Keep pupils' fingers away from two cranks in the open stern of a pool boat: one guard goes below them and one above, so two a year. The datum is the axis of a 25 mm cross strut. A flat bulkhead stands 58.7 mm ahead of it. Where the guards end, screw heads stand 3.2 mm off the bulkhead, at ±67 mm across and 53 mm below the axis, and at ±84 mm across and 43 mm above it. The cranks turn at ±23 mm across and 20 mm below the axis, and sweep 20 mm radius.

Blocks at both sides have inboard faces at ±134 mm, with wings that reach 17 mm further in. Against the bulkhead each block has a foot, 10 mm thick, that reaches 8 mm further in than its face. Wings and feet end 32 mm above and below the axis. The wings offer M4 threads facing aft, 0.5 mm ahead of the axis, at ±123 mm across and 24 mm above and below it. No opening may pass a 10 mm ball, and water must run out. Someone may lift the boat by the lower guard, with 140 N.

The strut, bulkhead and blocks already form four sides, so each guard need only be a shallow tray. I make both alike, from 0.91 mm aluminium 5052, laser-cut and bent; the upper one is turned over.

The floor's outside lies 45 mm from the strut's axis. The cranks sweep to 40 mm below it, which leaves 4.1 mm inside the sheet. The tray ends 4 mm from the bulkhead, 0.8 mm clear of the screw heads, and its aft wall stops 2 mm short of the strut.

Two screws through the aft wall hold it. They alone should not carry a lifted boat, so the end walls rise to 0.5 mm from the blocks' wings and feet and bear on them when someone pulls. A 12 mm lip, bent outward along the free fore edge, stiffens the thin floor. Three 4 mm holes drain the lower guard.

The part in build123d (millimetres):

```python
"""Crank guard. One lies under the cranks and one, turned over, above them. Its lip stiffens it, and its ends bear on the strut blocks if the boat is lifted by it.

Drawn as the lower one: X points to the bow, Y to port, Z up. The strut's axis lies at x = -245, z = 0."""

from build123d import *

SIDES = (-1, 1)
SKIN, DOME_T, SHEET, BULKHEAD_T = 0.91, 0.76, 1.52, 2.28  # aluminium of barrel and stern; of the dome; of fin and tray; of bulkhead and hatch
BEND_R = 2
CLEAR = {3: 3.4, 4: 4.5, 5: 5.5, 8: 8.4, 10: 10.2, 12: 12.2, 16: 16.4}
LAP_R = 166
DOME_R = LAP_R + DOME_T
AXIS_Z = DOME_R
BARREL_AFT = -175
RING_FLANGE = 9
BULKHEAD_FORE = BARREL_AFT - RING_FLANGE
BULKHEAD_AFT = BULKHEAD_FORE - BULKHEAD_T
STRUT_X = 245
STRUT_D = 25
CLAMP_GAP = 1
BLOCK_LONG = 64
BLOCK_WEB = 11
WING_SCREW_Z = 24
WING_SCREW_IN = 11
DRIVE_Y = 23
SWIVEL_Z = 22
CRANK_SWING = 100
END_Y = DRIVE_Y + SWIVEL_Z + CRANK_SWING
BLOCK_Y = END_Y - BLOCK_WEB  # its inboard face
PAN_DROP, PAN_LIP, PAN_DRAIN_D = 45, 12, 4
PAN_GAP, PAN_STRUT_GAP, PAN_BLOCK_GAP, PAN_RELIEF = 4, 2, 0.5, 1  # to the bulkhead, the strut and the blocks: too narrow for a finger
PAN_AFT, PAN_FORE, PAN_Y = CLAMP_GAP / 2 - STRUT_X - SKIN, BULKHEAD_AFT - PAN_GAP, BLOCK_Y - 2 * PAN_BLOCK_GAP
PAN_SCREWS = [(s * (BLOCK_Y - WING_SCREW_IN), -WING_SCREW_Z) for s in SIDES]
PAN_DRAINS = [(PAN_AFT + 12, k * 80) for k in (-1, 0, 1)]


def across(x, z=AXIS_Z):
    """A frame across the hull: x to port, y up, z to the bow."""
    return Plane((x, 0, z), x_dir=(0, 1, 0), z_dir=(1, 0, 0)).location


def folded(points, thickness=SHEET):
    """The section of bent sheet, from the corners of its middle line."""
    with BuildSketch(mode=Mode.PRIVATE) as section:
        with BuildLine():
            FilletPolyline(*points, radius=BEND_R + thickness / 2)
        trace(line_width=thickness)
    return section.sketch


z, aft, fore, side, corner = SKIN / 2 - PAN_DROP, PAN_AFT + SKIN / 2, PAN_FORE - SKIN / 2, PAN_Y - SKIN / 2, BEND_R + SKIN
top = -BLOCK_LONG / 2 - PAN_BLOCK_GAP
with BuildPart() as guard:
    section = folded([(aft, -STRUT_D / 2 - PAN_STRUT_GAP), (aft, z), (fore, z), (fore, -PAN_DROP - PAN_LIP)], SKIN)
    extrude(Plane.XZ * section, amount=PAN_Y - corner - PAN_RELIEF, both=True)
    ends = folded([(-side, top), (-side, z), (side, z), (side, top)], SKIN)
    extrude(Plane.YZ.offset(PAN_AFT + corner) * ends, amount=PAN_FORE - PAN_AFT - 2 * corner, dir=(1, 0, 0))
    with Locations(*[across(aft, 0) * Pos(*p) for p in PAN_SCREWS]):
        Hole(CLEAR[4] / 2, SKIN)
    with Locations(*[(x, y, z) for x, y in PAN_DRAINS]):
        Hole(PAN_DRAIN_D / 2, SKIN)

result = guard.part
```
